The solenoid of a gas valve needs an outer shell that carries its magnetic flux from the pole back to a washer round the plunger, and protects the coil. The datum is the flat flange it stands on. Inside are the steel washer, 22.3 mm across and 3 mm thick, and on it a coil 20.6 mm across and 23.2 mm high. The pole is 8.5 mm across; its top lies 28.5 mm up and has an M2.5 thread, 5.2 mm deep. A cable fitting with a 3.84 mm shank and a 5.7 mm rim is pressed in 8.6 mm from the axis. A housing wall stands 13.2 mm from the axis, and a plug hood begins 33.5 mm up. The air is dry, at −10 to 70 °C. The shell must come off without opening the gas path; 4,000 a year.

Flux wants soft iron with few joints, so wall and roof are one piece, turned from free-cutting steel and nickel plated against rust. At 25.5 mm outside and 21.6 mm inside, the wall has 144 mm² of section, against 57 mm² in the pole.

The pole enters a socket in the roof by 2 mm. The overlap gives π × 8.5 × 2 = 53 mm² for the flux, nearly the pole's own section. The socket is 2.4 mm deep, so 0.4 mm stays free above the pole and the screw draws the rim firmly onto the flange.

The roof is only 3 mm thick, too thin for both socket and countersink. A low cone, 2.7 mm high, adds metal just there and keeps the top at 32.2 mm, under the plug. The rim is counterbored to 22.4 mm for the washer. A 3.8 mm hole with a sunk 6 mm seat takes the cable fitting.

The part in CadQuery (millimetres):

```python
"""Can."""

import cadquery as cq

CLEAR = {2.5: 2.9, 3: 3.4}
CAN_D = 25.5
CAN_H = 29.5
CAN_BREAK = 0.8
CONE_D, CONE_TOP_D, CONE_H = 14, 8.5, 2.7
CAN_M, CAN_SINK = 2.5, 5.5
CAN_BORE, CAN_DEEP, WASHER_D, WASHER_T, WASHER_BORE = 21.6, 26.5, 22.4, 3, 8.7
POLE_SOCKET = 2.4
FERRULE_Y, FERRULE_SEAT_D, FERRULE_SUNK, FERRULE_HOLE = -8.6, 6, 0.3, 3.8


def rod(d, z0, z1):
    return cq.Workplane("XY", origin=(0, 0, z0)).circle(d / 2).extrude(z1 - z0)


def turned(points):
    """Revolves a contour of (diameter, z), closed along the axis."""
    section = [(0, points[0][1]), *[(d / 2, z) for d, z in points], (0, points[-1][1])]
    return cq.Workplane("XZ").polyline(section).close().revolve(360, (0, 0, 0), (0, 1, 0))


CAN_TOP = [(CONE_TOP_D, CAN_H + CONE_H), (CONE_D, CAN_H), (CAN_D - 2 * CAN_BREAK, CAN_H), (CAN_D, CAN_H - CAN_BREAK)]

can = (
    turned([*CAN_TOP, (CAN_D, 0)])
    .cut(rod(WASHER_D, 0, WASHER_T))
    .cut(rod(CAN_BORE, 0, CAN_DEEP))
    .cut(rod(WASHER_BORE, 0, CAN_DEEP + POLE_SOCKET))
)

result = (
    can.copyWorkplane(cq.Workplane("XY", origin=(0, 0, CAN_H + CONE_H)))
    .pushPoints([(0, 0)])
    .cskHole(CLEAR[CAN_M], CAN_SINK, 90)
    .pushPoints([(0, FERRULE_Y)])
    .cboreHole(FERRULE_HOLE, FERRULE_SEAT_D, CONE_H + FERRULE_SUNK)
)
```
